Under each hip of a walking robot, a drive turns the leg about a vertical axis. The leg hangs in its own bearing just below. This part clamps that bearing's inner ring to the thigh and takes the drive's torque, without carrying any of the leg's load into the drive.

Datum: upper face of the bearing, z up.

- Inner ring: 50 mm bore, 62 mm outside. The shoulder on it may be 59 mm at most.
- Thigh: a spigot inside the ring, level with z = 0, with a 20 mm cable hole. Four M6 screws come up through it on a 35 mm circle, at 0°, 90°, 180° and 270°, and reach z = 6.5.
- Drive: output face at z = 7. Two 6 mm dowels on a 48 mm circle stand 5 mm proud, at 135° and 315° on the left leg, 45° and 225° on the right.
- Housing around: 62 mm bore, standing still.

Torque peaks at 100 N m and overturning at 360 N m. Make 100 a year, one part for both legs.

There are only 7 mm between bearing and drive, and the plate must not touch the drive. I make it 6.7 mm thick, which leaves a 0.3 mm gap, so only the dowels connect the two.

An M6 thread in that thickness is little more than one diameter deep, and it holds the leg. I want that thread in steel. I turn the plate from 42CrMo4, bought quenched and tempered, and drill it.

It is 59 mm across, as the ring's shoulder allows, and turns 1.5 mm clear of the housing. The 20 mm bore continues the thigh's cable hole.

On a spigot level with z = 0, the plate may fail to clamp the ring. Bearing rings can be about 0.1 mm narrower than their nominal width, and the plate then lands on the spigot first. So I ask the thigh's designer to have each spigot faced, before assembly, to stand 0.03 to 0.05 mm below the upper face of its own ring. The plate's flat underside then meets the ring first. A recess in the plate would have to be over 0.1 mm deep to suit every ring, and the screws, 7.5 mm inside the ring's bore, would dish the plate into it and tilt the dowel holes.

The dowel holes are 6.02 mm, to slide on the dowels; only the drive's flange holds them with a press. There are four, a pair for each side, so one part fits both legs. At 100 N m each dowel carries 100 / 0.048 = 2.1 kN over 4.7 mm of its length, or 74 MPa.

With a light press in the plate too, at 5.98 mm, it would grip each dowel with about 2 kN along its length, and thrust and tilt of the leg would reach the drive's bearing. So plate and flange are reamed together at 5.98 mm, and the plate alone is then reamed to 6.02 mm. That costs some 0.05° of play.

The part in FreeCAD (millimetres):

```python
"""Yaw plate. Clamps the inner ring on the thigh head. It stands clear of the drive's flange, whose dowels turn it.
z = 0 is where the hip's roll and yaw axes cross, 43 mm above the bearing's upper face."""

import math
import FreeCAD as App
import Part
from FreeCAD import Vector

LEAD_IN = 0.3


def polar(radius, angle):
    return radius * math.cos(math.radians(angle)), radius * math.sin(math.radians(angle))


def spaced(pcd, count, start=0):
    return [polar(pcd / 2, start + 360 * k / count) for k in range(count)]


PIN_PLAY = 0.02
LEG_DRIVE_HEAD = 8  # output flange
PINS_PCD = 48
PINS_SIZE = 6
HIP_FLOOR = -28
YAW_TOP = -43
YAW_SHOULDERS = (59, 71)
YAW_CLAMP_BOLTS_SIZE = 6
YAW_CLAMP_BOLTS = spaced(35, 4)
YAW_PLATE_TOP = HIP_FLOOR - LEG_DRIVE_HEAD - 0.3
YAW_BORE = 20


def turn(*corners):
    """Revolves a profile of (diameter, place along the axis, chamfer)."""
    points, broken = [Vector(d / 2, 0, z) for d, z, chamfer in corners], []
    for k, (corner, p) in enumerate(zip(corners, points)):
        for q in (points[k - 1], points[(k + 1) % len(points)]):
            broken.append(p + (q - p).normalize() * corner[2])
    profile = Part.Face(Part.makePolygon(broken + [broken[0]]))
    return profile.revolve(Vector(0, 0, 0), Vector(0, 0, 1), 360)


def bore(d, points, start, end):
    """Plain holes; one at a thread's major diameter is tapped."""
    return [Part.makeCylinder(d / 2, end - start, Vector(x, y, start)) for x, y in points]


plate = turn((YAW_BORE, YAW_TOP, 0.5), (YAW_SHOULDERS[0], YAW_TOP, LEAD_IN), (YAW_SHOULDERS[0], YAW_PLATE_TOP, 0.5), (YAW_BORE, YAW_PLATE_TOP, 0.5))
holes = bore(YAW_CLAMP_BOLTS_SIZE, YAW_CLAMP_BOLTS, YAW_TOP - 1, YAW_PLATE_TOP + 1)
holes += bore(PINS_SIZE + PIN_PLAY, spaced(PINS_PCD, 4, 45), YAW_TOP - 1, YAW_PLATE_TOP + 1)  # a pair for each side, to slide on the dowels

result = plate.cut(holes)
Part.show(result)
```
